- Two jobs at the rear end of a clamp's piston rod: hold the piston on, and slow the last 6 mm or so of the return stroke.
- Datum: the end face of the rod's 12 mm journal. Behind it the rod's end stands out 7.5 mm: first a relief 2 mm long and 8.5 mm across, then 5.5 mm of M10 × 1 thread. The 5 mm hexagon socket in its end must stay reachable.
- A disc spring, 12.2 mm bore and 23 mm outside, lies round the journal. It must be held at 1.55 mm height, level with the journal's end, where it pushes with 1,630 N.
- A one-way lip seal for a 16 mm plunger waits in the rear cap. At the end of the stroke its lip stands about 5 mm behind the datum.
- Once the seal closes, trapped air must escape slowly through a fixed path.
- The cap's bore is 18 mm. Air up to 0.8 MPa, greased. 6,000 a year.

One turned piece can be both nut and plunger, since both sit on the rod's axis. Free-cutting steel suits a part that is nearly all turning and tapping, with modest stress.

The outside is 16 mm, to suit the seal. Its entering end tapers by 0.6 mm per side over 1.6 mm, so it opens the lip without cutting it. The front face bottoms on the journal. The spring's height, and so its 1,630 N, then comes from turned lengths and not from the tightening torque.

The thread is 7.5 mm long, as long as the rod's end. Behind it a 10 mm hexagon socket, 4 mm deep, takes the assembly key. A hexagon outside would spoil the sealing surface. The rod's own 5 mm socket stays open through it.

A slit 0.5 wide and 0.6 deep runs along the outside. Once the lip closes, its 0.3 mm² is the way out for the air. Sawing it is cheaper than a needle valve, but the rate is fixed.

CAD program (CadQuery, mm):

```python
"""Cushion nut. z = 0 is the face that bottoms on the rod's journal and presses the disc spring."""

import math

import cadquery as cq

MOUTH = 0.4  # the thread's lead-in: so much wider than the thread, and half as deep
NUT_D, NUT_THREAD, NUT_KEY, NUT_SOCKET, NUT_LEAD, BLEED = 16, 7.5, 10, 4, (0.6, 1.6), (0.5, 0.6)  # the slit: width, depth
NUT_L = NUT_THREAD + NUT_SOCKET
ROD_THREAD = 10


def turned(*profile):
    """A solid about Z through (diameter, z)."""
    points = [(d / 2, z) for d, z in profile]
    return cq.Workplane("XZ").polyline(points).close().revolve(360, (0, 0, 0), (0, 1, 0))


(lead, lead_l), (slit_w, slit_deep) = NUT_LEAD, BLEED
nut = turned((ROD_THREAD + MOUTH, 0), (NUT_D, 0), (NUT_D, lead_l - NUT_L), (NUT_D - 2 * lead, -NUT_L), (ROD_THREAD, -NUT_L), (ROD_THREAD, -MOUTH / 2))
socket = (
    cq.Workplane("XY")
    .workplane(offset=-NUT_L)
    .polygon(6, (NUT_KEY + 0.1) / math.cos(math.pi / 6))
    .extrude(NUT_SOCKET)
)
slit = cq.Workplane("XY").box(slit_w, 2 * slit_deep, 3 * NUT_L).translate((0, NUT_D / 2, 0))

result = nut.cut(socket).cut(slit, clean=False)
```
